A pair of shoes rests across two low rails on a rolling clothes stand, heels on one and soles on the other. This is the rail. The stand uses two, so 4,000 a year.

It spans between two side members whose inner faces are 300 mm apart. Take the rail's own centre as datum. Each side member offers two 6 mm dowels, 4.5 mm above and 4.5 mm below the centre, projecting 17 mm towards the rail. The side members are 25 mm high, and the rail's centre is level with the middle of that height.

Shoes weigh 15 N, but somebody will step on it: allow 300 N down at any point. It must not turn under a shoe. Bedroom air, occasional wet soles.

The step governs, not the shoes. Taken as simply supported, 300 N at mid-span gives 300 × 300 / 4 = 22,500 N mm. A beech section 18 mm wide and 20 mm high has a modulus of 1,200 mm³, so it sees 19 MPa, well within beech.

The 20 mm height also makes room for the dowels. Their 6 mm holes leave 3 mm of wood between them and 2.5 mm above and below. Two dowels at each end keep the rail from turning. If the ends were fully rigid, the upper dowel would pull with about 920 N at worst; I would prove that joint by test.

The rail is cut square to 300 mm from moulded strip with 2 mm rounded corners, and bored 18 mm deep at both ends in a jig. That leaves 1 mm beyond each dowel for glue. Lacquer keeps wet soles off the wood.

The part in FreeCAD (millimetres):

```python
"""Shoe rail."""

from math import radians, tan

import FreeCAD as App
import Part
from FreeCAD import Vector

span = 300  # between the side members
cross_dowel_d = 6
cross_holes = (14, 18)
rail_w = 18
rail_h = 20
rail_r = 2
rail_dowel_z = 4.5  # two dowels at each end, one above the other


def drilled(at, along, d, depth):
    """The room that a 118 degree drill leaves, from outside the face to its point."""
    shank = Part.makeCylinder(d / 2, d + depth, at - along * d, along)
    point = Part.makeCone(d / 2, 0, d / 2 / tan(radians(59)), at + along * depth, along)
    return shank.fuse(point)


rail_dowels = [(0, s * rail_dowel_z) for s in (-1, 1)]  # as (y, z)
rail_holes = [
    (Vector(s * span / 2, y, z), Vector(-s, 0, 0), cross_dowel_d, cross_holes[1])
    for s in (-1, 1)
    for y, z in rail_dowels
]

rail = Part.makeBox(span, rail_w, rail_h, Vector(-span / 2, -rail_w / 2, -rail_h / 2))
rail = rail.makeFillet(rail_r, [e for e in rail.Edges if e.BoundBox.XLength > span / 2])
for hole in rail_holes:
    rail = rail.cut(drilled(*hole))

result = rail
Part.show(result)
```
